A forearm rest stands on two telescopic legs. This is the inner, moving member of a leg.

- It carries the armrest's aluminium beam on its top end, permanently joined. Lengths count downward from there.
- It moves in a fixed tube of 69.85 x 38.1 mm inside. In the lowest position the tube's top edge is 43 mm down, and a fixed block closes the tube 423 mm down.
- A hand-operated M8 clamp screw enters through the middle of one wide side, 48 mm below the tube's top edge. It must hold at any height.
- The height range is at least 150 mm, with an end stop at the top so that the armrest can't be pulled out.
- Unclamped, the 38 N armrest on its two legs must stay where it is let go.
- Up to 240 N presses down on one leg.
- 40 a year.

Clamping at any height calls for a slot along the full length, so the slide is an extruded section with a T-slot in one wide side. The clamp screw pulls on a slot nut and draws the slide against the tube's wall. The section measures 69 x 37.2 mm, which leaves under 1 mm of play in the tube. Its walls are 2.5 mm thick.

It is sawn to 423 mm, so that its lower end meets the block at the bottom of the range. The slot's floor is 3.5 mm thick, to hold two threads. An M4 stop screw, 281 mm down, runs up against the slot nut and ends the travel at 178 mm, with 202 mm of slide still in the tube. An M8 thread, 393 mm down, takes a spring plunger that rubs on the tube. The drag of two such plungers is estimated at 70 N, against the armrest's 38 N.

6063 saws, taps and welds well. The slide is coated once it is welded to the beam.

The model, in OpenSCAD:

```openscad
// Leg slide. z points up; the top end, from which lengths count downward, lies on z = 608.

$fn = 96;
eps = 0.01;

PROFILE_WALL = 2.5;
// T-slot 8, for standard slot nuts
SLOT_GAP = 8.2;
SLOT_LIP = 3;
SLOT_W = 16;
SLOT_DEPTH = 11;
SLOT_WALL = 3.5;
SLIDE_D = 69;
SLIDE_W = 37.2;
SLIDE_LOW = 185;
BEAM_Z = 608;
SLIDE_STOP_Z = 327;
PLUNGER_Z = 215;

module rounded_rectangle(size, r) {
    offset(r = r) offset(delta = -r) square(size, center = true);
}

// The slot, or with a wall its housing, in a face on y = 0 whose normal points to +y.
module t_slot(wall = 0) {
    width = SLOT_W + 2 * wall;
    mouth = wall > 0 ? width : SLOT_GAP;
    translate([0, -(SLOT_DEPTH + wall + SLOT_LIP) / 2])
        rounded_rectangle([width, SLOT_DEPTH + wall - SLOT_LIP], 1 + wall);
    translate([-mouth / 2, -SLOT_DEPTH + 2])
        square([mouth, SLOT_DEPTH - 1]);
}

module room() {
    difference() {
        rounded_rectangle([SLIDE_D - 2 * PROFILE_WALL, SLIDE_W - 2 * PROFILE_WALL], 1);
        translate([0, SLIDE_W / 2]) t_slot(SLOT_WALL);
    }
}

module slide_section() {
    difference() {
        rounded_rectangle([SLIDE_D, SLIDE_W], 2.5);
        room();
        translate([0, SLIDE_W / 2]) t_slot();
    }
}

// A hole through the floor of the slot.
module hole(d, z) {
    translate([0, SLIDE_W / 2 - SLOT_DEPTH + eps, z])
        rotate([90, 0, 0])
            cylinder(d = d, h = SLOT_WALL + 2 * eps);
}

difference() {
    translate([0, 0, SLIDE_LOW])
        linear_extrude(height = BEAM_Z - SLIDE_LOW, convexity = 10)
            slide_section();
    hole(4, SLIDE_STOP_Z);  // for the stop screw
    hole(8, PLUNGER_Z);
}
```
